In a screwdriving head, a belt lifts a short slide, and this slide pushes a floating tool below it. Design the slide's plate.

Datum: centre of its rail block, x right, y up. The block has M3 threads, 3.5 mm deep, on a 20 mm square. A 14 mm riser lies between block and plate, and the screws through both are 20 mm long. The belt's anchor, behind the plate, takes M4 screws at (28.5, -30) and (28.5, -18), and pulls 94 N along x = 20. A spring post's holder sits on the front, with M3 screws at (26.5, -44) and (44.5, -44), and pushes up to 54 N. A switch flag is screwed behind at (45.5, -33) and (45.5, -25), and must sit 1.5 mm further back than the plate.

A moving spring fills the space from x = 50.5. The tool's edge rises to y = -49, where it must meet a firm stop. Left of x = 15 the tool rises to y = -31. Make 600 a year.

The plate has to join block, belt and spring post while the tool rises beside it. That makes an L: a head 64.5 mm wide over the rail block, and a leg 31.5 mm wide down its right side. The leg starts at x = 18, 3 mm from the tool. The head's lower edge is at y = -16, 15 mm above the tool's highest point.

The leg ends at y = -49, so its lower edge is the stop. Its right edge is at 49.5, 1 mm short of the spring.

I mill it from 6061-T6, 8 mm thick, and leave it bare. Belt and spring act on the same side of the block. With both upward they twist it with 94 × 0.020 + 54 × 0.0355 = 3.8 N m, or about 67 N on each of the four M3 screws. Their heads sink 5 mm and leave 3 mm to clamp.

A pad on the back, 1.5 mm high, sets the flag back and is milled with the plate. Post holder and flag screw straight into M3 threads.

The model, in build123d:

```python
"""Z drive plate. The brief's datum, the rail block's centre, lies at (-24, 124); z = 0 is the plate's back."""

from build123d import *

SHEET = 1.5
CLEAR = {3: 3.4, 4: 4.5, 5: 5.5, 6: 6.6, 8: 9.0}  # ISO 273 medium
HEAD_ROOM = {3: 6.5, 4: 8.0, 5: 10.0, 8: 14.0}  # counterbores
WINDOW_R = 7
CARRIAGE_T = 8
ANCHOR_SCREWS = [(-6, 4.5), (6, 4.5)]
FLAG_SCREWS = [(-4, 9.5), (4, 9.5)]
FLAG_L = 16
FLAG_FOOT = 14
BLOCKS = {9: (10, 2, 20, 39.9, 16, 15, 3), 12: (13, 3, 27, 45.4, 20, 20, 3.5), 15: (28, 4.3, 34, 61.4, 26, 26, 5)}
RISER_SINK = 5
HEAD_W = 82
Z_BELT_X = 9
Z_ANCHOR = 100
Z_SWITCH_X = 31
Z_FLAG_Y = 95
Z_RAIL_X = -24
Z_BLOCKS = (67, 124)
DRIVE_LOW = 75
BALANCE_D = 12
BALANCE_GAP = 1
BALANCE_X = HEAD_W / 2 - SHEET - BALANCE_GAP - BALANCE_D / 2
BALANCE_WAY = BALANCE_X - BALANCE_D / 2 - BALANCE_GAP  # the plate and the post's holder end here, beside the moving spring
Z_FLAG_DROP = 1.5  # height of the flag's pad, so that the flag passes behind the moving spring
LUG_W = 28
LUG_SCREWS = [(-9, 5), (9, 5)]
POST_X = BALANCE_WAY - LUG_W / 2
CUT = Mode.SUBTRACT
HIGH = (Align.CENTER, Align.CENTER, Align.MAX)
WAYS = {"+x": (1, 0, 0), "-x": (-1, 0, 0), "+y": (0, 1, 0), "-y": (0, -1, 0), "+z": (0, 0, 1), "-z": (0, 0, -1)}
ORIGIN = [(0, 0)]


def on(side, level, points=ORIGIN):
    """Places on the face that looks toward side; a point gives the other two coordinates."""
    k = "xyz".index(side[1])
    return [Plane((*p[:k], level, *p[k:]), z_dir=WAYS[side]).location for p in points]


def grid(along, across, at=(0, 0)):
    return [(at[0] + a * along / 2, at[1] + b * across / 2) for a in (-1, 1) for b in (-1, 1)]


def moved(place, points):
    return [tuple((place * Pos(*p)).position)[:2] for p in points]


def block(x, y, z, mode=Mode.ADD):
    """A box between pairs of coordinates; one number reaches that far to both sides."""
    spans = [sorted(s) if isinstance(s, tuple) else (-s, s) for s in (x, y, z)]
    with Locations(tuple((a + b) / 2 for a, b in spans)):
        Box(*(b - a for a, b in spans), mode=mode)


def drill(places, d, depth):
    with Locations(*places):
        Cylinder(d / 2, depth, align=HIGH, mode=CUT)


def sink(places, m, through, depth):
    """A clearance hole, counterbored for a cap screw."""
    drill(places, CLEAR[m], through)
    drill(places, HEAD_ROOM[m], depth)


def outline(corners, plane=Plane.XY):
    """A closed sketch; a third number rounds its corner."""
    turn = sum(a[0] * b[1] - a[1] * b[0] for a, b in zip(corners, [*corners[1:], corners[0]]))
    with BuildSketch() as shape:
        Polygon(*[c[:2] for c in corners[::1 if turn > 0 else -1]], align=None)
        for c in corners:
            if len(c) > 2 and c[2]:
                fillet(shape.vertices().sort_by_distance((*c[:2], 0))[0], c[2])
    return plane * shape.sketch


def block_holes(size):
    return grid(*BLOCKS[size][4:6])


UPWARD = Rot(0, 0, 90)
Z_FLAG = Pos(Z_SWITCH_X, Z_FLAG_Y) * UPWARD

left, low, top = Z_RAIL_X - 15, Z_BLOCKS[1] - 16, Z_BLOCKS[1] + 16
with BuildPart() as part:
    extrude(outline([(-6, DRIVE_LOW, 2), (BALANCE_WAY, DRIVE_LOW, 2), (BALANCE_WAY, top, 2), (left, top, 2), (left, low, 2), (-6, low, WINDOW_R)]),
            CARRIAGE_T)
    block((Z_SWITCH_X - FLAG_FOOT, BALANCE_WAY), (Z_FLAG_Y - FLAG_L / 2, Z_FLAG_Y + FLAG_L / 2), (-Z_FLAG_DROP, 0))
    sink(on("+z", CARRIAGE_T, moved(Pos(Z_RAIL_X, Z_BLOCKS[1]), block_holes(12))), 3, CARRIAGE_T, RISER_SINK)
    drill(on("+z", CARRIAGE_T, moved(Pos(Z_BELT_X, Z_ANCHOR) * UPWARD, ANCHOR_SCREWS)), CLEAR[4], CARRIAGE_T)
    drill(on("+z", CARRIAGE_T, moved(Z_FLAG, FLAG_SCREWS) + moved(Pos(POST_X, DRIVE_LOW), LUG_SCREWS)), 3, CARRIAGE_T + Z_FLAG_DROP)

result = part.part
```
